- Job: the working skin of a vacuum robot's main brush. It beats carpet, wipes hard floor, and holds three bought bristle rows.
- Core: an ABS tube, 20 mm across and 154.5 mm long, to which the sleeve must be fast.
- The floor lies 19 mm from the axis. The hood's wall is at 20.2 mm.
- Bristle rows: flexible strips with a dovetailed back 3.8 mm wide at the bottom, 2.0 mm at the neck and 1.8 mm deep. The bottom of the back lies 11 mm from the axis.
- End plugs with flanges 25.6 mm across close both ends after the rows are in.
- It runs at 1,250 rpm, with 0.045 N m steady and 0.11 N m at a jam.
- The brush should touch the floor evenly, without thumping.
- Hair, grit, some damp.
- 30,000 a year.

The sleeve has to bend at the floor and still hold the bristle strips. TPE of 85 Shore A does both. It is injection moulded round the tube, which fastens it without glue.

- The body is 25.6 mm across, flush with the plugs' flanges. That gives the dovetail its 1.8 mm and 0.1 mm of play, and leaves 0.9 mm of rubber under it.
- Three blades reach 19 mm from the axis, just to the floor and 1.2 mm short of the hood. They taper from 1.8 mm at the root to 1.1 mm at the tip, so the bend spreads along the blade instead of gathering at the root.
- Blades and bristle grooves alternate every 60°. All are twisted by 90° over the length. As that is more than 60°, at least one of them is always on the floor, and the load passes along the roller instead of thumping.
- The grooves are open at both ends, so the strips slide in along the twist and the plugs keep them there. Grooves of the strips' own size would have no play, and rubber grips nylon over such a length. So they are 0.1 mm larger all round, and still hold the strips' 3.8 mm backs behind a 2.2 mm neck.
- The blades are soft enough to bend off the steel when the mould opens. The grooves are not: they are 4.1 mm wide behind a 2.2 mm neck, and the twist turns them 45° or more from any straight pull. So three twisted steel bars form them. The bars stay in the sleeve as the mould opens, and are then drawn out endways along the twist, the way the strips go in.

The model, in FreeCAD:

```python
"""Roller sleeve. Three blades on a sleeve of 85 Shore A that is moulded round the tube. The bristle rows slide into its three dovetail grooves, and the plugs shut them in."""

import math
import FreeCAD as App
import Part
from FreeCAD import Vector

ROLLER_R = 19
ROLLER_FROM = -82.5
ROLLER_TO = 72
TUBE_R = 10
TWIST = 90
SLEEVE_OUT = 12.8
BACK_R = 11
GROOVE_PLAY = 0.1  # all round the back of a bristle row

BLADE_ANGLES = (0, 120, 240)
BRISTLE_ANGLES = (60, 180, 300)


def wound(section):
    """A section carried along the roller with its twist."""
    height = ROLLER_TO - ROLLER_FROM
    spine = Part.Wire(Part.makeLine(Vector(0, 0, ROLLER_FROM), Vector(0, 0, ROLLER_TO)))
    helix = Part.makeHelix(height * 360 / TWIST, height, 1)
    helix.translate(Vector(0, 0, ROLLER_FROM))
    sweep = Part.BRepOffsetAPI.MakePipeShell(spine)
    sweep.setAuxiliarySpine(helix, True, 0)
    sweep.add(section, False, False)
    sweep.build()
    sweep.makeSolid()
    return sweep.shape()


def on_sleeve(a, b):
    """The point where the line from a, inside the sleeve, to b leaves its outer circle."""
    d = b - a
    along, square = a.dot(d), d.dot(d)
    t = (-along + math.sqrt(along**2 - square * (a.dot(a) - SLEEVE_OUT**2))) / square
    return a + d * t


def turned(side, angle):
    """Two points of a flank and their mirror images, turned about the roller's axis."""
    turn = App.Rotation(Vector(0, 0, 1), angle - TWIST / 2)
    points = [Vector(p.x, -p.y, 0) for p in side] + side[::-1]
    return [turn.multVec(p) + Vector(0, 0, ROLLER_FROM) for p in points]


def groove_side(play):
    """One flank of the dovetail groove, from the sleeve's outside to the back."""
    back = Vector(BACK_R - play, 1.9 + 1.62 * play, 0)
    neck = Vector(SLEEVE_OUT, 1 + 1.12 * play, 0)  # the play is square to the leaning flanks
    return [on_sleeve(back, neck), back]


def sleeve_section():
    tip = Vector(ROLLER_R - 0.01, 0.55, 0)
    blade = [on_sleeve(Vector(TUBE_R + 1, 1, 0), tip), tip]
    groove = groove_side(GROOVE_PLAY)
    points = []
    for blade_angle, bristle_angle in zip(BLADE_ANGLES, BRISTLE_ANGLES):
        points += turned(blade, blade_angle) + turned(groove, bristle_angle)

    edges = []
    for k, (a, b) in enumerate(zip(points, points[1:] + points[:1])):
        if k % 4 == 3:  # the sleeve's outside, between a blade and a groove
            middle = Vector(a.x + b.x, a.y + b.y, 0).normalize() * SLEEVE_OUT
            edges.append(Part.Arc(a, middle + Vector(0, 0, ROLLER_FROM), b).toShape())
        else:
            edges.append(Part.makeLine(a, b))
    return Part.Wire(edges)


sleeve = wound(sleeve_section())
bore = Part.makeCylinder(TUBE_R, ROLLER_TO - ROLLER_FROM + 2, Vector(0, 0, ROLLER_FROM - 1))

result = sleeve.cut(bore)
Part.show(result)
```
